We need the belly cover of a toy spider, pressed on from below by a child, 20,000 a year. All heights are from the cross-shaft axis, x towards the tail.

The upper cover meets it at height 4.5, 45 mm wide at the head and 56 at the abdomen, and brings 2.4 mm pegs at (-24, ±18.8). The chassis has 3 mm sockets facing down: at (-41, ±11), mouths at 6.1, and at (35, ±12), mouths at 4.5. The rear pair are slotted lengthwise.

A 1.6 mm port board, 24 mm wide, must rest in the head at height 4.5, from x = -51 to -31. Its sides are notched at x = -41, 3.3 mm wide and in to y = ±9.35, to let posts through to the front sockets. Under its nose is a USB-C socket, 8.94 × 3.16 mm.

The 3 mm hexagonal shaft leaves both sides at x = 0. The gearbox reaches down to -11.3. Just beneath it, between -12.4 and -14.8, an X-shaped brace crosses, its 2.6 mm arms running to (±10, ±37). The floor is 27.9 mm down at the lowest. The cover must come off again without tools.

The shaft and the brace are the awkward neighbours. The shaft is already in place when this cover goes on, so its notches are open at the seam and the cover rises round it.

The brace runs outside, in an X-shaped groove in the belly. The groove's roof is at -12.3. With a 1.3 mm wall its inside would reach -11.0 and hit the gearbox at -11.3, so the floor has an 11.6 × 19 mm window where the arms cross.

It is injection moulded in smoked ABS. The belly ends just above -16, about 12 mm above the floor at the lowest.

Four ribbed posts press into the chassis. The rear two carry ribs only on their flanks, to suit the slots. Ribs beside the front posts carry the port board at 4.5, and the chassis sockets come down on it from above.

The front posts' crush ribs run right down to the shoulder at 4.5, though their sockets only begin at 6.1. The ribs stand 0.07 mm proud of the post. If they started at 5.1, 0.6 mm above the shoulder, that step would be an undercut, which scrapes the ribs as the post leaves the steel and costs grip. The port board's notches clear them by 0.1 mm.

The rim is set back 0.3 mm, which makes a small mismatch at the seam look intended. Two 8 mm thumbnail notches open the shell.

The model, in CadQuery:

```python
"""Lower shell."""

import math
from itertools import accumulate
import cadquery as cq

DRAFT, FINE_DRAFT, SHUT_OFF = 1, 0.6, 3  # the last on notches and windows, where steel shuts on steel
SLOPE = math.tan(math.radians(DRAFT))
SLIP = 0.04  # a peg's body under its hole
CRUSH, CRUSH_RIB, CRUSH_RIBS = 0.1, 0.3, 3  # a pressed peg's ribs: over its hole, their width and number; about 20 N a peg
LEAD, LAND = 0.3, 1.8  # lead-in chamfer, and the straight length of a moulded seat
BRACE_X = 10
BRACE_Z = -13.6
BRACE_BAR = 37
SHAFT_AF = 3
CASE_TOP = 11.3
MOUNTS = [(-41, 11), (35, 12)]
MOUNT_D = 3
PEG_D = 2.4
PORT_T = 1.6
USB_W = 8.94
USB_H = 3.16
SEAM, REVEAL, WALL = 4.5, 0.3, 1.3
BELLY_X, BELLY_FRONT, BELLY_BACK, BELLY_HALF, BELLY_BLUNT = 14.5, 30.5, 53, 27.8, 2.75
FLOOR_Z = -16
FLOOR_FULL = 3.8
HEAD_RIM = [(-52.8, 0), (-52.3, 7), (-49.7, 13), (-48.2, 17.5), (-46.5, 21.2), (-42, 22.6), (-34, 22.7), (-21, 22.6), (-11, 21), (-4, 14), (-2, 0)]
HEAD_LOWER = [
    (SEAM, HEAD_RIM),
    (-2, [(-52.5, 0), (-51.9, 7), (-49.4, 13), (-47.9, 17.4), (-46.2, 21), (-41.9, 22.3), (-34, 22.4), (-21, 22.3), (-11, 20.7), (-4.3, 13.8), (-2.3, 0)]),
    (-7.5, [(-51.3, 0), (-50.3, 6.9), (-48.4, 12.8), (-47.4, 17.1), (-45.7, 20.5), (-41.6, 21.8), (-34, 21.9), (-21, 21.8), (-11, 20.2), (-4.7, 13.4), (-2.7, 0)]),
    (-11.5, [(-49.3, 0), (-48.5, 6.6), (-46.6, 12.2), (-45.8, 16), (-44.2, 18.8), (-40.6, 20), (-34, 20.1), (-21, 20), (-11.5, 18.6), (-5.6, 12.4), (-3.6, 0)]),
    (-13.8, [(-46.2, 0), (-45.5, 5.8), (-43.9, 10.4), (-42.8, 13.2), (-41.2, 15.2), (-38.4, 16.2), (-33, 16.4), (-21.5, 16.3), (-12.5, 15), (-7, 10), (-5, 0)]),
    (-14.6, [(-41.5, 0), (-41, 4), (-39.8, 7.2), (-38.8, 9), (-37.4, 10.4), (-35.4, 11.2), (-31.5, 11.4), (-22, 11.3), (-14.5, 10.3), (-9.6, 6.8), (-8, 0)]),
]
FANG_Y, FANG_ROOT = 10.8, -42
FANG_LOWER = [(SEAM, -55.6, 2.8), (-0.5, -55.3, 2.7), (-4.5, -54, 2.6), (-7.5, -51.8, 2.4), (-9.4, -48.6, 2), (-10, -46.2, 1.8)]
HEAD_PEG = (-24, 18.8)  # joins the shell halves
PRY_X, PRY_W, PRY_H = 44, 8, 1.4  # thumbnail notches under the seam
RIB_T, RIB_ROOT = 1.1, 0.5  # the ribs, and the radius at their roots
GROOVE_W, WINDOW = 4.2, (11.6, 19)  # room for the brace in the belly


def polar(origin, length, angle):
    return origin[0] + length * math.cos(math.radians(angle)), origin[1] + length * math.sin(math.radians(angle))


def bearing(a, b):
    return math.degrees(math.atan2(b[1] - a[1], b[0] - a[0]))


def mirrored(places):
    return [(x, s * y) for x, y in places for s in (-1, 1)]


def turned(*profile):
    """Revolves (diameter, z) points about z."""
    points = [(0, profile[0][1]), *((d / 2, z) for d, z in profile), (0, profile[-1][1])]
    return cq.Workplane("XZ").polyline(points).close().revolve(360, (0, 0), (0, 1))


def boss(d, root, tip, draft=DRAFT):
    """A drafted round boss or cored hole, d across at its tip."""
    return turned((d + 2 * abs(tip - root) * math.tan(math.radians(draft)), root), (d, tip))


def peg(d, root, tip, free=0):
    """A peg with a lead-in, shaped like its seat, whose mouth lies free from the root."""
    length, straight = tip - root - LEAD, free + LEAD + LAND
    nose = d - 2 * SLOPE * (length - straight)
    return turned((d, root), (d, root + straight), (nose, root + length), (nose - 2 * LEAD, tip))


def ribbed_peg(hole, root, tip, free=0, slotted=False):
    """A peg for a press fit by hand: its body slips in, and only its fine ribs are crushed. In a slot along x, one rib bears on each flank."""
    length = tip - root - LEAD
    body = peg(hole - SLIP, root, tip, free)
    crest, core = (hole + CRUSH) / 2, hole / 2 - 0.2
    steps = [(core, 0), (crest, 0), (crest, min(free + LEAD + LAND, length - 0.5)), (core, length)]  # from the root up, so that no step catches in the mould
    angle = math.degrees(CRUSH_RIB / crest)
    rib = cq.Workplane("XZ").polyline([(r, root + z) for r, z in steps]).close().revolve(angle, (0, 0), (0, 1))
    count, first = (2, 90) if slotted else (CRUSH_RIBS, 0)
    for k in range(count):
        body = body.union(rib.rotate((0, 0, 0), (0, 0, 1), first - angle / 2 + k * 360 / count))
    return body


def seat(d, mouth, floor):
    """A hole with a lead-in and a straight land."""
    rest = mouth - floor - LEAD - LAND
    return turned((d + 2 * LEAD, mouth), (d, mouth - LEAD), (d, mouth - LEAD - LAND), (d - 2 * SLOPE * rest, floor))


def block(x0, x1, y0, y1, root, tip, draft=DRAFT):
    """A drafted block, x0 to x1 by y0 to y1 at its tip."""
    grow = abs(tip - root) * math.tan(math.radians(draft))
    width, depth = abs(x1 - x0), abs(y1 - y0)
    return (
        cq.Workplane("XY", origin=((x0 + x1) / 2, (y0 + y1) / 2, root))
        .rect(width + 2 * grow, depth + 2 * grow)
        .workplane(offset=tip - root)
        .rect(width, depth)
        .loft(ruled=True)
    )


PORT_TOP = SEAM + PORT_T
MOUNT_MOUTHS = PORT_TOP, SEAM  # the front tubes hold the port board down
MOUNT_SLOTS = False, True  # they also locate the lower shell, and the rear ones are slotted lengthwise


def shrunk(half, inset):
    """The whole outline from its half, moved inward by inset."""
    points = half + [(x, -y) for x, y in half[-2:0:-1]]
    return [polar(p, inset, bearing(points[k - 1], points[(k + 1) % len(points)]) - 90) for k, p in enumerate(points)]


def eased(levels, count=14):
    """Levels at even steps, on curves through the given ones that never overshoot them."""
    rows = [[z, *(v for p in points for v in p)] for z, points in levels]
    steps = [math.hypot(b[0] - a[0], b[1] - a[1]) for a, b in zip(rows, rows[1:])]
    rates = [[(v - u) / h for u, v in zip(a, b)] for a, b, h in zip(rows, rows[1:], steps)]
    slopes = [rates[0], *([2 * p * q / (p + q) if p * q > 0 else 0 for p, q in zip(a, b)] for a, b in zip(rates, rates[1:])), [r / (2 if k == 0 else 1) for k, r in enumerate(rates[-1])]]
    out = []
    for i in range(count):
        s, k = i * sum(steps) / (count - 1), 0
        while k < len(steps) - 1 and s > steps[k]:
            s, k = s - steps[k], k + 1
        t, h = s / steps[k], steps[k]
        row = [(1 + 2 * t) * (1 - t) ** 2 * a + t * (1 - t) ** 2 * h * p + t * t * (3 - 2 * t) * b + t * t * (t - 1) * h * q for a, b, p, q in zip(rows[k], rows[k + 1], slopes[k], slopes[k + 1])]
        out.append((round(row[0], 6), list(zip(row[1::2], row[2::2]))))
    return out


def contour(points, z, pace):
    """A closed curve through the points, paced like the outline pace."""
    marks = [0, *accumulate(math.dist(a, b) for a, b in zip(pace, pace[1:] + pace[:1]))]
    curve = cq.Edge.makeSpline([cq.Vector(x, y, z) for x, y in points], periodic=True, parameters=marks)
    return cq.Wire.assembleEdges([curve])


def lofted(levels, pace):
    return cq.Solid.makeLoft([contour(points, z, pace) for z, points in levels])


def sunk(z, rim, top, inset):
    """The height of a level once the crown is lowered by inset."""
    return rim + (z - rim) * (1 - inset / abs(top - rim))


def head(levels, inset):
    rim, top = levels[0][0], levels[-1][0]
    return lofted(eased([(sunk(z, rim, top, inset), shrunk(half, inset)) for z, half in levels], 18), shrunk(HEAD_RIM, 0))


def belly_outline(inset, size=1.0, draft=0.0):
    points = []
    for k in range(24):
        c, s = polar((0, 0), 1, 15 * k)
        power, reach = (BELLY_BLUNT, BELLY_FRONT) if c < 0 else (2, BELLY_BACK)
        r = size / (abs(c) ** power + abs(s) ** power) ** (1 / power)
        points.append((BELLY_X + r * c * (reach - inset - draft), r * s * (BELLY_HALF - inset - draft)))
    return points


def belly(rim, top, full, inset):
    """Half of the abdomen, from its rim to its top; full is 2 for an elliptic profile, more for a squarer one."""
    levels = []
    for k in range(15):
        c, s = polar((0, 0), 1, k * (86 if full == 2 else 68) / 14)
        r = 1 / (c**full + s**full) ** (1 / full)
        z = sunk(rim + r * s * (top - rim), rim, top, inset)
        levels.append((z, belly_outline(inset, r * c, SLOPE * abs(z - rim))))
    return lofted(levels, belly_outline(0))


def fang(rows, inset):
    rim, top = rows[0][0], rows[-1][0]

    def outline(tip, half):
        tip, half = tip + inset, max(half - inset, 0.6)
        middle = (tip + half + FANG_ROOT) / 2
        return shrunk([(tip, 0), (tip + 0.3 * half, 0.71 * half), (tip + 1.05 * half, 0.97 * half), (middle, half), (FANG_ROOT + inset, 0.9 * half), (FANG_ROOT + inset + half, 0)], 0)

    return lofted(eased([(sunk(z, rim, top, inset), outline(tip, half)) for z, tip, half in rows], 12), outline(*rows[2][1:]))


def lower_skin(inset=0.0):
    """The lower half as one solid, with the X-shaped groove for the brace."""
    skin = cq.Workplane(obj=head(HEAD_LOWER, inset)).union(belly(SEAM, FLOOR_Z, FLOOR_FULL, inset))
    tooth = fang(FANG_LOWER, inset)
    for y in (-FANG_Y, FANG_Y):
        skin = skin.union(tooth.moved(cq.Location((0, y, 0))))
    half = GROOVE_W / 2 - 0.5 + inset
    groove = block(-half, half, -BRACE_BAR, BRACE_BAR, FLOOR_Z - 1, BRACE_Z + 1.3 + inset, draft=12)
    for s in (-1, 1):
        skin = skin.cut(groove.rotate((0, 0, 0), (0, 0, 1), s * bearing((0, 0), (BRACE_BAR, BRACE_X))))
    return skin


def notch(plane, width, tip, rim, reach, corner):
    """A drafted notch from the seam, with round corners at its tip, pushed through the wall."""
    flare = abs(rim - tip) * math.tan(math.radians(SHUT_OFF))
    points = [(-width / 2, tip), (width / 2, tip), (width / 2 + flare, rim), (-width / 2 - flare, rim), (-width / 2, tip)]
    outline = cq.Sketch().polygon(points).vertices("<Y").fillet(corner).reset()
    return cq.Workplane(plane).placeSketch(outline).extrude(reach)


def side_planes(x):
    return [cq.Plane(origin=(x, s * 17, 0), xDir=(-s, 0, 0), normal=(0, s, 0)) for s in (-1, 1)]


FRONT_PLANE = cq.Plane(origin=(-49, 0, 0), xDir=(0, -1, 0), normal=(-1, 0, 0))


def lower_notches():
    shaft = [notch(plane, SHAFT_AF + 1.6, -2.4, SEAM + 2, 14, 2.2) for plane in side_planes(0)]
    pry = [notch(plane, PRY_W, SEAM - PRY_H, SEAM + 2, 14, 0.8) for plane in side_planes(PRY_X)]
    return [*shaft, *pry, notch(FRONT_PLANE, USB_W + 0.5, SEAM - USB_H - 0.25, SEAM + 2, 6, 1.6)]


def floor_window():
    """Where the brace's arms cross, under the gearbox."""
    return block(-WINDOW[0] / 2, WINDOW[0] / 2, -WINDOW[1] / 2, WINDOW[1] / 2, FLOOR_Z - 1, 1.5 - CASE_TOP, draft=SHUT_OFF)


def rib_roots(shell, *places):
    """The edges along which the cross ribs at these x meet the wall."""
    skin = shell.faces().sort(lambda f: f.Area())[-4:]  # head and abdomen, inside and outside
    return skin.edges().filter(
        lambda e: e.Length() > 2 * RIB_T
        and any(all(abs(e.positionAt(t).x - x) < RIB_T for t in (0, 0.5, 1)) for x in places)
    )


shell = lower_skin().cut(lower_skin(WALL))
shell = shell.cut(block(-70, 80, -40, 40, SEAM - REVEAL, SEAM + 2, draft=0).cut(lower_skin(REVEAL)))

ribs = cq.Workplane("XY")
for x, y in MOUNTS:
    for s in (-1, 1):
        place = (x, s * y, 0)
        ribs = ribs.union(boss(MOUNT_D + 0.8, FLOOR_Z, SEAM, draft=FINE_DRAFT).translate(place))
        ribs = ribs.union(block(-RIB_T / 2, RIB_T / 2, 0, s * 18, FLOOR_Z, SEAM - 1, draft=FINE_DRAFT).translate(place))
        if x < 0:
            ribs = ribs.union(block(-RIB_T / 2, RIB_T / 2, 0, -s * 4, FLOOR_Z, SEAM, draft=FINE_DRAFT).translate(place))  # carries the port board
for x, y in mirrored([HEAD_PEG]):
    ribs = ribs.union(boss(PEG_D + 2.6, FLOOR_Z, SEAM, draft=FINE_DRAFT).translate((x, y, 0)))
shell = shell.union(ribs.intersect(lower_skin(WALL / 2 + 0.2)))
shell = rib_roots(shell, *(x for x, _ in MOUNTS)).fillet(RIB_ROOT)

for mount, mouth, slotted in zip(MOUNTS, MOUNT_MOUTHS, MOUNT_SLOTS):
    pin = ribbed_peg(MOUNT_D, SEAM, mouth + 4, free=mouth - SEAM, slotted=slotted)
    for x, y in mirrored([mount]):
        shell = shell.union(pin.translate((x, y, 0)))
for x, y in mirrored([HEAD_PEG]):
    shell = shell.cut(seat(PEG_D, SEAM, SEAM - 3.5).translate((x, y, 0)))
    shell = shell.cut(boss(PEG_D - 0.4, SEAM - 3.5, -10).translate((x, y, 0)))
shell = shell.cut(floor_window())
for opening in lower_notches():
    shell = shell.cut(opening)

result = shell
```
